- Lower half and landing foot of a 116 g quadcopter's folding arm.
- Datum: rotor axis at ground level; x outward, y left, z up.
- Motor, 8.5 mm across, 20 long: axis x −8.55, base z 2.4. It runs warm.
- Rotor bush, 5 mm outside: z 16.5 to 19.
- Hinge: fixed 8 mm post at x −45 on a 10.6 mm shoulder, z 18.9; 8 x 1.5 O-ring under a fixed disc, z 22.6. Open-stop face: x −43, y −7.5 to −13.
- Upper half: meets at z 22.5; 3.1 mm spigots, 1.7 long, at (−33.3, ±3.5) and (−18.5, 0). A 1.4 x 5 thread-forming screw enters each from below, its head seated at z 19.8.
- Rubber wire clamp, 3.2 x 5.2 mm: stuck on this part at x −33.3, z 22.5.
- Plug-in guard: two tongues from outside, y ±3.5 to ±5.4, z 19.2 to 21.5; barbs catch at x 3.2.
- Light board 9 x 6 mm: x −25.9, z 20.3. Lens 13.5 mm long on the −y side, x −29.5.
- Loads: 0.6 N lift; 1 m falls.
- 200,000 a year.

Motor, bush and hinge all need places fixed by one piece, so I mould them into a single ABS part with 1 mm walls, parted at z 22.5.

Four ribs guide the motor down the foot. They grip it by the full 0.09 mm only over its lowest 2.8 mm and open out above, so it presses in easily and stands on their heels. Eight flats grip the bush; the wall bends between them and is not stretched.

The hinge drum has a bore of 8.24 mm and a shelf at z 21.5. That leaves 1.1 mm for the 1.5 mm O-ring, which takes out play. A tab on the −y side meets the open stop.

Two closed sleeves take the guard's leverage over about 7 mm and end at x 3.2 for its barbs. They need a slide from outside. The second slide forms two warm-air windows facing inward. Four slits, 1.1 mm wide, run out through the bottom of the foot, so they need none.

The part in FreeCAD (millimetres):

```python
"""Arm base B."""

import math

import FreeCAD as App
import Part
from FreeCAD import Vector

SEAM = 22.5  # the arm halves meet at this height
PIVOT = -45  # fold axis along the arm
WALL = 1.1
ARM_WALL = 1.0
DRAFT = 0.75  # bosses and core pins
POD_R, POD_TOP, POD_BOTTOM, POD_FULL = 11, 28.2, 17.5, 2.6
ARM_ROOT, ARM_HALF, ARM_TAPER = -43, 8.5, 0.08
ARM = [(x, ARM_HALF - ARM_TAPER * (x - ARM_ROOT), 18.5, 26.9, full) for x, full in ((ARM_ROOT, 4), (-34, 3.8), (-25, 3.5), (-17, 3.2))] + [(-12, 7, 18.3, 27.2, 2.9), (-8, 8.5, 18, 27.6, 2.7)]
FOOT = [(0, 5.4, -7.3, 5.3), (5, 5.7, -5.9, 5.4), (10, 6, -3.9, 5.9), (15, 6.2, -1.6, 7), (21, 6.35, 0, 8.4)]
FOOT_SLIT = (1.1, 10)
FOOT_VENT_Y, FOOT_VENT_Z = (1, 3.5), (15.3, 16.4)
TONGUE_X, TONGUE_Y, TONGUE_Z, TONGUE_TAPER = (1.2, 9), (3.5, 5.4), (19.2, 21.5), 0.5
SLEEVE_X, SLEEVE_R, SLEEVE_WALL, SLEEVE_PLAY = 3.2, 10.7, 0.9, 0.02
BARB = 0.5
MODULE = 0.3
PINION_TEETH = 9
GEAR_TEETH = 48
MOTOR_AT = -MODULE * (PINION_TEETH + GEAR_TEETH) / 2
MOTOR_D = 8.5
MOTOR_Z = 2.4
MOTOR_SEAT = 2.8
BUSH_OD = 5
BUSH_L = 2.5
BUSH_Z = (16.5, 25.6)
SLIP = 0.1
CRUSH = 0.09
TAB_Z = (20.5, 25.3)
TAB_END = -37.3
TAB_RELIEF = 0.4  # the upper half's tab stands clear by this much, so that only this half's tab meets the open stop
DRUM_R, DRUM_Z, WELL_R = 8.4, (18.9, 26), 6.9
POST_D = 8
JOURNAL_R = 5.3
JOURNAL_TOP = 21.5
RUN = 0.12
CLAMP_X = -33.3
ARM_SCREWS, ARM_SCREW_Z, ARM_SPIGOT = [(CLAMP_X, 3.5), (CLAMP_X, -3.5), (-18.5, 0)], 19.8, 1.7
LENS_AT = -29.5
TENON_L, TENON_Y, TENON_DEPTH = 2.4, (-2.45, -1.25), 1.4  # it stands the lens in the base until the lid is on
LIGHT_AT = (-25.9, 0, 20.3)
LIGHT_BOARD = (9, 6, 0.8)
SMALL = (1.4, 1.1, 3.0)
SPIGOT = 0.8  # a socket's depth unless told; this part's are ARM_SPIGOT deep
ALONG_X = App.Rotation(Vector(0, 1, 0), Vector(0, 0, 1), Vector(1, 0, 0))  # x to y, y to z, z to x


def spline(points, start, end):
    """A smooth cubic through points at even parameters, with the given end derivatives."""
    last = len(points) - 1
    ways = [start, *((b - a) * 0.5 for a, b in zip(points, points[2:])), end]
    for _ in range(40):
        for i in range(1, last):
            ways[i] = ((points[i + 1] - points[i - 1]) * 3 - ways[i - 1] - ways[i + 1]) * 0.25
    inner = [points[i] * 2 - points[i + 1] + (ways[i] * 2 + ways[i + 1]) * (1 / 3) for i in range(1, last)]
    poles = [points[0], points[0] + start * (1 / 3), *inner, points[-1] - end * (1 / 3), points[-1]]
    curve = Part.BSplineCurve()
    curve.buildFromPolesMultsKnots(poles, [4] + [1] * (last - 1) + [4], [float(k) for k in range(last + 1)], False, 3)
    return curve.toShape()


def arch(x, half, high, full, mid, lean):
    """Half a section across x, closed along the seam at height mid. full: 2 an ellipse, 6 nearly square."""
    turns = [k * math.pi / 400 for k in range(401)]
    rise = [abs(math.sin(t)) ** (2 / full) if 0 < k < 400 else 0 for k, t in enumerate(turns)]
    fine = [Vector(x, (half - lean * r) * math.copysign(abs(math.cos(t)) ** (2 / full), math.cos(t)), mid + high * r) for t, r in zip(turns, rise)]
    run, count = [0], 18
    for a, b in zip(fine, fine[1:]):
        run.append(run[-1] + (b - a).Length)
    points, i = [fine[0]], 0
    for k in range(1, count):
        s = run[-1] * k / count
        while run[i + 1] <= s:
            i += 1
        points.append(fine[i] + (fine[i + 1] - fine[i]) * ((s - run[i]) / (run[i + 1] - run[i])))
    points.append(fine[-1])
    speed = run[-1] / count / math.hypot(lean, high)
    start, end = (Vector(0, -lean, way * high) * speed for way in (1, -1))
    return Part.Wire([spline(points, start, end), Part.makeLine(fine[-1], fine[0])])


def even(rows, count, sizes=4):
    """Rows at even steps, on curves that pass through the given ones and never overshoot them."""
    steps = [math.hypot(b[0] - a[0], max(abs(v - u) for u, v in zip(a[1:sizes], b[1:sizes]))) for a, b in zip(rows, rows[1:])]
    rates = [[(v - u) / h for u, v in zip(a, b)] for a, b, h in zip(rows, rows[1:], steps)]
    slopes = [rates[0], *([2 * p * q / (p + q) if p * q > 0 else 0 for p, q in zip(a, b)] for a, b in zip(rates, rates[1:])), rates[-1]]
    out = []
    for i in range(count):
        s, k = i * sum(steps) / (count - 1), 0
        while k < len(steps) - 1 and s > steps[k]:
            s, k = s - steps[k], k + 1
        t, h = s / steps[k], steps[k]
        out.append([(1 + 2 * t) * (1 - t) ** 2 * a + t * (1 - t) ** 2 * h * p + t * t * (3 - 2 * t) * b + t * t * (t - 1) * h * q for a, b, p, q in zip(rows[k], rows[k + 1], slopes[k], slopes[k + 1])])
    return out


def thinned(rows, wall):
    return [(x, half - wall, bottom + wall, top - wall, full) for x, half, bottom, top, full in rows]


def half_loft(rows, side, room=False, mid=SEAM, count=20):
    """What lies above (1) or below (-1) the seam of the body through these rows. A room runs past the seam."""
    base, sections = mid - side * room, []
    for x, half, bottom, top, full in even(rows, count):
        high = (top if side > 0 else bottom) - base
        sections.append(arch(x, half, high, full, base, min(abs(high) * math.tan(math.radians(2.5)), half / 4)))
    return Part.makeLoft(sections, True, False, False, 8)


def arm_skin(side, wall=0.0):
    """The arm and its round pod in one loft."""
    r, pod = POD_R - wall, []
    for angle in (-20, 0, 15, 30, 45, 58, 70, 82):
        s = math.sin(math.radians(angle))
        crown = (1 - abs(s) ** POD_FULL) ** (1 / POD_FULL)
        pod.append((r * s, r * math.cos(math.radians(angle)), SEAM - (SEAM - POD_BOTTOM - wall) * crown, SEAM + (POD_TOP - wall - SEAM) * crown, POD_FULL))
    return half_loft(thinned(ARM, wall) + pod, side, bool(wall), count=34)


def foot(wall=0.0):
    """The cup that holds the motor and flares into the pod."""
    sections, count = [], 28
    for z, r, at, out in even([(wall, *FOOT[0][1:]), *FOOT[1:-1], (FOOT[-1][0] + wall / 2, *FOOT[-1][1:])], 8):
        r, out = r - wall, out - 1.12 * wall
        side = math.acos((r - out) / (at - MOTOR_AT))
        a, b = (Vector(x + q * math.cos(side), q * math.sin(side), z) for x, q in ((MOTOR_AT, r), (at, out)))
        c, d, heel = Vector(b.x, -b.y, z), Vector(a.x, -a.y, z), Vector(MOTOR_AT - r, 0, z)
        turn = (math.pi + side) / 2
        left, right = (Vector(MOTOR_AT + r * math.cos(turn), way * r * math.sin(turn), z) for way in (1, -1))
        egg = Part.Wire([
            Part.Arc(heel, left, a).toShape(),
            Part.makeLine(a, b),
            Part.Arc(b, Vector(at + out, 0, z), c).toShape(),
            Part.makeLine(c, d),
            Part.Arc(d, right, heel).toShape(),
        ])
        curve = Part.BSplineCurve()
        curve.interpolate(Points=egg.discretize(Number=count + 1)[:-1], PeriodicFlag=True, Parameters=[float(k) for k in range(count + 1)])
        sections.append(Part.Wire([curve.toShape()]))
    return Part.makeLoft(sections, True, False, False, 8)


def slab(xs, ys, zs):
    return Part.makeBox(*(abs(b - a) for a, b in (xs, ys, zs)), Vector(min(xs), min(ys), min(zs)))


def slope(degrees):
    return math.tan(math.radians(degrees))


def rod(d, z0, z1, at=(0, 0)):
    return Part.makeCylinder(d / 2, abs(z1 - z0), Vector(*at, min(z0, z1)))


def peg(d, tip, root, at=(0, 0), draft=DRAFT):
    """A round boss or core pin, d across at the height tip, that thickens toward its root."""
    length = abs(tip - root)
    return Part.makeCone(d / 2 + length * slope(draft), d / 2, length, Vector(*at, root), Vector(0, 0, tip - root))


def rib(xs, ys, tip, root, draft=0.6):
    """A rib that spans xs and ys at the height tip, and thickens toward its root."""
    (x0, x1), (y0, y1), grow = sorted(xs), sorted(ys), abs(tip - root) * slope(draft)
    sections = []
    for g, z in ((grow, root), (0, tip)):
        corners = [Vector(x0 - g, y0 - g, z), Vector(x1 + g, y0 - g, z), Vector(x1 + g, y1 + g, z), Vector(x0 - g, y1 + g, z)]
        sections.append(Part.makePolygon(corners + corners[:1]))
    return Part.makeLoft(sections, True, True)


def prism(sides, flats, z0, z1):
    """A regular prism about z, with a flat toward +x."""
    r = flats / 2 / math.cos(math.pi / sides)
    turns = [(2 * k + 1) * math.pi / sides for k in range(sides)]
    corners = [Vector(r * math.cos(t), r * math.sin(t), z0) for t in turns]
    return Part.Face(Part.makePolygon(corners + corners[:1])).extrude(Vector(0, 0, z1 - z0))


def turned(shape, at, angle):
    """The shape turned about z, then moved to at."""
    return shape.transformed(App.Placement(Vector(*at, 0), App.Rotation(Vector(0, 0, 1), angle)).toMatrix())


LENS_PLACE = App.Placement(Vector(LENS_AT, ARM_HALF - ARM_TAPER * (LENS_AT - ARM_ROOT), SEAM), App.Rotation(Vector(0, 0, 1), -math.degrees(math.atan(ARM_TAPER))))


def screw_well(screw, head, boss, at, spigot=SPIGOT):
    """From below: the recess for a screw's head, its clearance hole, and the socket for the upper boss."""
    socket = Part.makeCone(boss / 2 + 0.05, boss / 2 + 0.2, spigot, Vector(*at, SEAM - spigot))
    return peg(screw[2], head, 8, at).multiFuse([rod(screw[0] + 0.2, head, SEAM - spigot, at), socket])


def drum(side):
    """The round root of an arm half, with its share of the stop tab."""
    end, tab, stop = (DRUM_Z[1], TAB_Z[1], ARM_ROOT + TAB_RELIEF) if side > 0 else (DRUM_Z[0], TAB_Z[0], ARM_ROOT)
    root = peg(2 * DRUM_R - 0.1, end, SEAM, (PIVOT, 0))
    root = root.makeFillet(0.5, [e for e in root.Edges if abs(e.CenterOfMass.z - end) < 1e-4])
    corners = [Vector(x, y, SEAM) for x, y in ((stop, 7.3), (TAB_END, 7.3), (TAB_END, 10.2), (stop, 10.8), (stop, 7.3))]
    return root.fuse(Part.Face(Part.makePolygon(corners)).extrude(Vector(0, 0, tab - SEAM))).removeSplitter()


def bush_seat(z0, z1):
    """Eight flats grip a bush; the wall bends between them, and isn't stretched."""
    return prism(8, BUSH_OD - CRUSH, z0, z1)


def foot_slits():
    wide, high = FOOT_SLIT
    return [turned(rib((3.9, 9), (-wide / 2, wide / 2), high, -1), (MOTOR_AT, 0), angle) for angle in (58, 135, -135, -58)]


def foot_vents(reach=3):
    """Two windows at the top of the foot let the motor's warm air out."""
    place = App.Placement(Vector(MOTOR_AT - 2.5, 0, 0), ALONG_X).toMatrix()
    return [rib([side * y for y in FOOT_VENT_Y], FOOT_VENT_Z, 0, -reach - 2.5).transformed(place) for side in (1, -1)]


def fork(start, end, play=0.0, give=0.0):
    """The guard's two tongues and their web from x = start to end, tapering toward the tips. With play, and give on their inner sides: the way that they take in the pod."""
    def grow(x):
        return play + (x - SLEEVE_X) * slope(TONGUE_TAPER)
    inner, outer, web = TONGUE_Y[0] - give, TONGUE_Y[1], TONGUE_X[1] - give
    half, g = outer + grow(start), grow(start)
    bar = rib((-half, half), (TONGUE_Z[0] - g, TONGUE_Z[1] + g), start, end, TONGUE_TAPER)
    # The gap between the tongues is widest at their tips and ends at the web
    low = inner - grow(web)
    wide = low + (web - start + 1) * slope(TONGUE_TAPER)
    corners = [Vector(-wide, 0, start - 1), Vector(wide, 0, start - 1), Vector(low, 0, web), Vector(-low, 0, web), Vector(-wide, 0, start - 1)]
    gap = Part.Face(Part.makePolygon(corners)).extrude(Vector(0, 10, 0)).translated(Vector(0, TONGUE_Z[0] - 4, 0))
    return bar.cut(gap).transformed(App.Placement(Vector(0, 0, 0), ALONG_X).toMatrix())


def guard_way(end=POD_R + 1):
    return fork(SLEEVE_X - 0.3, end, SLEEVE_PLAY, BARB + SLIP)


def arm_base():
    bush, motor = BUSH_Z[0], (MOTOR_AT, 0)
    sleeve_y, sleeve_floor = (TONGUE_Y[0] - BARB - 2 * SLIP - SLEEVE_WALL, TONGUE_Y[1] + SLIP + SLEEVE_WALL), TONGUE_Z[0] - SLIP - SLEEVE_WALL

    # Four ribs guide the motor into its seat, where it stands on their heels
    guides = [turned(rib((3.2, 5.7 if angle == 0 else 7.5), (-0.5, 0.5), 18, 0), motor, angle) for angle in range(0, 360, 90)]
    inside = guides[0].multiFuse(guides[1:])
    inside = inside.cut([rod(MOTOR_D - CRUSH, MOTOR_Z, SEAM, motor), peg(MOTOR_D - CRUSH, MOTOR_Z + MOTOR_SEAT, SEAM, motor, 0.6)])
    inside = inside.cut(Part.makeCone(MOTOR_D / 2 - 0.1, MOTOR_D / 2 + 0.4, 0.9, Vector(*motor, 17.1)))
    inside = inside.multiFuse([peg(BUSH_OD + 2.3, bush + BUSH_L, 0, draft=0.6), *(rib((1.8, SLEEVE_X + 1), (side * (sleeve_y[0] + SLIP), side * 3), bush + BUSH_L, 11) for side in (1, -1))])
    inside = inside.cut(peg(BUSH_OD - 1, 0, bush + BUSH_L, draft=0.6))
    inside = inside.multiFuse([*(peg(5.3, SEAM + 2, 15, at) for at in ARM_SCREWS), rib((CLAMP_X - 1.2, CLAMP_X + 1.2), (-9, 9), SEAM + 2, 15)])
    inside = inside.multiFuse([rib((SLEEVE_X, POD_R), [side * y for y in sleeve_y], SEAM, 11) for side in (1, -1)])
    inside = inside.fuse(rib((CLAMP_X - LENS_AT, TENON_L / 2 + 1), (TENON_Y[0] - 1, 0), 0, -6).transformed(LENS_PLACE.toMatrix()))
    x, _, z = LIGHT_AT
    length, width, thick = LIGHT_BOARD
    inside = inside.multiFuse([rib((x + end - 0.5, x + end + 0.5), (-8, 8), z + thick + 0.3, 15) for end in (-2.5, 2.5)])  # cradle of the light board
    inside = inside.fuse(rib((x - 1.2 - length / 2, x + 1.2 + length / 2), (-0.5, 0.5), z + thick + 0.3, 15))
    inside = inside.cut(slab((x - length / 2 - 0.2, x + length / 2 + 0.2), (-width / 2 - 0.2, width / 2 + 0.2), (z, SEAM + 3)))

    room = arm_skin(-1, ARM_WALL).fuse(foot(ARM_WALL)).cut(inside)

    part = arm_skin(-1).fuse(foot())
    part = part.fuse(rib((0, POD_R), (-sleeve_y[1], sleeve_y[1]), sleeve_floor, SEAM, 1).common(peg(2 * SLEEVE_R, sleeve_floor, SEAM)))  # floor of the guard's sleeves
    part = part.cut(room)
    part = part.fuse(drum(-1))

    # journal, O-ring seat and the groove that evens the wall
    bore = POST_D / 2 + RUN
    profile = [(0, 17), (WELL_R, 17), (WELL_R - 0.1, JOURNAL_TOP - WALL), (JOURNAL_R, JOURNAL_TOP - WALL), (JOURNAL_R - 0.05, DRUM_Z[0]), (bore + 0.3, DRUM_Z[0]), (bore, DRUM_Z[0] + 0.3),
               (bore, JOURNAL_TOP), (WELL_R, JOURNAL_TOP), (WELL_R, SEAM), (0, SEAM), (0, 17)]
    well = Part.Face(Part.makePolygon([Vector(r, 0, h) for r, h in profile])).revolve(Vector(0, 0, 0), Vector(0, 0, 1), 360)
    part = part.cut(well.translated(Vector(PIVOT, 0, 0)))
    part = part.cut([screw_well(SMALL, ARM_SCREW_Z, 3.1, at, ARM_SPIGOT) for at in ARM_SCREWS])
    part = part.cut([bush_seat(bush, SEAM), Part.makeCone(BUSH_OD / 2 - 0.1, BUSH_OD / 2 + 0.3, 0.4, Vector(0, 0, bush + BUSH_L - 0.4))])
    part = part.cut([*foot_slits(), *foot_vents(), guard_way()])
    tenon = slab((-TENON_L / 2 - 0.03, TENON_L / 2 + 0.03), (TENON_Y[0] - 0.03, TENON_Y[1] + 0.03), (-TENON_DEPTH - 2 * SLIP, 0))
    return part.cut(tenon.transformed(LENS_PLACE.toMatrix()))


result = arm_base().mirror(Vector(0, 0, 0), Vector(0, 1, 0))
Part.show(result)
```
